A 400 W servo motor hangs inside a robot's elbow casting and drives a belt upward. This plate carries the motor and sets the belt's tension.

Measured from the motor shaft, up being towards the driven pulley:
- The driven pulley is 99.2 mm up.
- Motor: 60 mm square flange, 50 mm pilot, four screws M5 × 12 on a 70 mm circle through a 7 mm flange, mass 1.7 kg.
- The casting offers a flat upright face with two M6 threads, 52.2 mm up and 41 mm to either side. They stand above the casting's roof, which is 31 mm up, and below the belt's cover, whose edge is 64.7 mm up on the same face.
- Below them the plate drops through a roof opening 70 mm wide.
- Tension needs 2.5 mm of travel each way, set from outside with the belt in view.
- Belt pull on the shaft: up to 400 N.
- Quantity: 400 a year.

The threads lie 82 mm apart, but the opening is only 70 mm wide, so the plate is a T. Its head is 97 mm wide and stays above the roof, where the screws can be reached. The stem is 66 mm wide, which covers the 60 mm motor and leaves 2 mm on each side of the opening.

Two upright slots, 6.6 mm wide, give the 2.5 mm of travel each way. Friction holds the setting: two M6 screws at about 8 kN give 2 × 8,000 × 0.15 = 2.4 kN against 400 N.

It is laser-cut from 6 mm S235 and zinc-plated. The motor's screws reach 5 mm past their flange, so the four holes are tapped M5 straight into the plate and need no nuts inside the casting. The 50.3 mm hole centres the motor's pilot closely enough, as the belt is adjusted anyway.

CAD program (build123d, mm):

```python
"""Motor plate of the robot's axis 4 (J4). The motor shaft is at the origin, up is -X, and the motor's flange seats on z = 0."""

import math
from build123d import *

CLEAR = {3: 3.4, 4: 4.5, 5: 5.5, 6: 6.6, 8: 9, 10: 11, 16: 18}  # holes for screws


def ring(circle, count, start=0):
    return [(circle / 2 * math.cos(math.radians(start + k * 360 / count)), circle / 2 * math.sin(math.radians(start + k * 360 / count))) for k in range(count)]


class Sizes:
    """The named sizes of a unit that comes in several sizes."""

    def __init__(self, **sizes):
        self.__dict__.update(sizes)


MOTOR_60 = Sizes(frame=60, pilot=50, pilot_h=3, circle=70, screw=5, holes=4, flange=7, shaft=14, reach=30, key=0, tap=0, stator=74, brake=30, encoder=18, cap=56, rotor=30)
J4_COVER_T = 6
J4_PLATE_TOP = 38
J4_SHOULDER = 56
J4_PLATE_SCREWS = [(47, -41), (47, 41)]
J4_SLIDE = 2.5
J4_PLATE_HALF = 48.5
J4_PLATE_NECK = 33
J4_SPAN = 99.18


def outline(corners):
    """A face through corners (u, v, radius)."""
    edges, ends = [], []
    for (a, b, c) in zip(corners[-1:] + corners[:-1], corners, corners[1:] + corners[:1]):
        p, radius = Vector(*b[:2]), b[2]
        back, on = (Vector(*a[:2]) - p).normalized(), (Vector(*c[:2]) - p).normalized()
        half = math.radians(back.get_angle(on)) / 2
        ends.append((p + back * radius / math.tan(half), p + on * radius / math.tan(half), p + (back + on).normalized() * (radius / math.sin(half) - radius)))
    for (start, end, middle), following in zip(ends, ends[1:] + ends[:1]):
        if (start - end).length > 1e-6:
            edges.append(Edge.make_three_point_arc(start, middle, end))
        if (following[0] - end).length > 1e-6:
            edges.append(Edge.make_line(end, following[0]))
    return Face(Wire(edges))


def oblong(a, b, radius):
    """The corners of a slot from centre a to centre b."""
    along = (Vector(*b) - Vector(*a)).normalized() * radius
    across = Vector(-along.Y, along.X)
    return [(p.X, p.Y, radius) for p in (Vector(*a) - along - across, Vector(*b) + along - across, Vector(*b) + along + across, Vector(*a) - along + across)]


def prism(plane, corners, z0, z1):
    return Solid.extrude(plane.offset(z0) * outline(corners), plane.z_dir * (z1 - z0))


def rod(plane, diameter, z0, z1, spot=(0, 0)):
    return Solid.make_cylinder(diameter / 2, abs(z1 - z0), Plane(plane.from_local_coords((*spot, min(z0, z1))), x_dir=plane.x_dir, z_dir=plane.z_dir))


def cut(*solids):
    add(list(solids), mode=Mode.SUBTRACT)


def holes(plane, diameter, z0, z1, spots=((0, 0),)):
    cut(*[rod(plane, diameter, z0, z1, spot) for spot in spots])


def motor_bolts(motor):
    return ring(motor.circle, motor.holes, 45)


J4_PLATE = [(u - J4_SPAN, way * v, r) for way in (1, -1) for u, v, r in
            [(J4_PLATE_TOP, J4_PLATE_HALF, 3), (J4_SHOULDER, J4_PLATE_HALF, 1), (J4_SHOULDER, J4_PLATE_NECK, 1), (J4_SPAN + 31, J4_PLATE_NECK, 4)][::way]]

with BuildPart() as plate:
    add(prism(Plane.XY, J4_PLATE, 0, J4_COVER_T))
    holes(Plane.XY, MOTOR_60.pilot + 0.3, 0, J4_COVER_T)
    holes(Plane.XY, MOTOR_60.screw, 0, J4_COVER_T, motor_bolts(MOTOR_60))
    cut(*[prism(Plane.XY, oblong((u - J4_SPAN - J4_SLIDE, v), (u - J4_SPAN + J4_SLIDE, v), CLEAR[6] / 2), 0, J4_COVER_T) for u, v in J4_PLATE_SCREWS])

result = plate.part
```
